When the user takes the hoses off a laboratory chiller, its tank must not run empty through the return connection in the floor, so the return water has to enter above the surface. The connection is an HDPE spigot with a socket of 12 mm bore, 10 mm deep from the tank's floor; the water stands up to 75 mm above that floor and the tank's roof is 88 mm above it. Up to 6 l/min of deionised water at no more than 50 °C flows through, nobody can reach the part after assembly, and 300 are needed a year.

A plain tube does this job, so I saw it from HDPE tube and machine nothing. HDPE suits deionised water and can be spin welded into the spigot, where it can't work loose.

The length follows from the levels. Of its 90 mm, 10 mm sit in the socket and 80 mm stand in the tank. The mouth is then 5 mm above the highest water, so the tank can't siphon or drain back through it. It also stays 8 mm below the roof. The ring-shaped opening there is π × 8 × 8 = 201 mm², four times the bore, so the roof doesn't choke the flow.

The tube is 12 mm outside to suit the socket, with a 2 mm wall. The 8 mm bore passes 6 l/min at 100 ml/s / 50 mm² = 2 m/s.

The model, in build123d:

```python
"""Standpipe, upright from its foot, which sits 10 mm below the inside of the tank's floor.
SPIGOT_SOCKET and STANDPIPE_TOP count down and up from the underside of that floor, which is 4 mm thick."""

import math
from collections import namedtuple
from build123d import *

Z = Vector(0, 0, 1)
ORIGIN = Vector(0, 0, 0)
CUT = Mode.SUBTRACT
Tube = namedtuple("Tube", "d wall radius")
SPIGOT_SOCKET = 6
STANDPIPE, STANDPIPE_TOP = Tube(12, 2, 0), 84


def rounded(points, radii):
    """The lines and arcs through points, with a radius for each corner between the ends."""
    points, edges = [Vector(p) for p in points], []
    last = points[0]
    for before, corner, after, radius in zip(points, points[1:], points[2:], radii):
        inward, onward = (corner - before).normalized(), (after - corner).normalized()
        half_turn = math.radians(inward.get_angle(onward)) / 2
        start, end = corner - inward * radius * math.tan(half_turn), corner + onward * radius * math.tan(half_turn)
        if (start - last).length > 1e-6:
            edges.append(Edge.make_line(last, start))
        if radius:
            edges.append(Edge.make_three_point_arc(start, corner + (onward - inward).normalized() * radius * (1 / math.cos(half_turn) - 1), end))
        last = end
    return [*edges, Edge.make_line(last, points[-1])]


def swept(points, d, radii, inside=0, mode=Mode.ADD):
    """A rod or tube round the corners in points."""
    with BuildSketch(Plane(points[0], z_dir=Vector(points[1]) - Vector(points[0]))) as section:
        Circle(d / 2)
        if inside:
            Circle(inside / 2, mode=CUT)
    sweep(section.sketch, Wire(rounded(points, radii)), mode=mode)


def bent_tube(points, tube, radii=None):
    """A tube that starts at the origin."""
    swept([p - points[0] for p in points], tube.d, radii or [tube.radius] * len(points), tube.d - 2 * tube.wall)


points = [ORIGIN, Z * (SPIGOT_SOCKET + STANDPIPE_TOP)]
tube = STANDPIPE

with BuildPart() as part:
    bent_tube(points, tube)

result = part.part
```
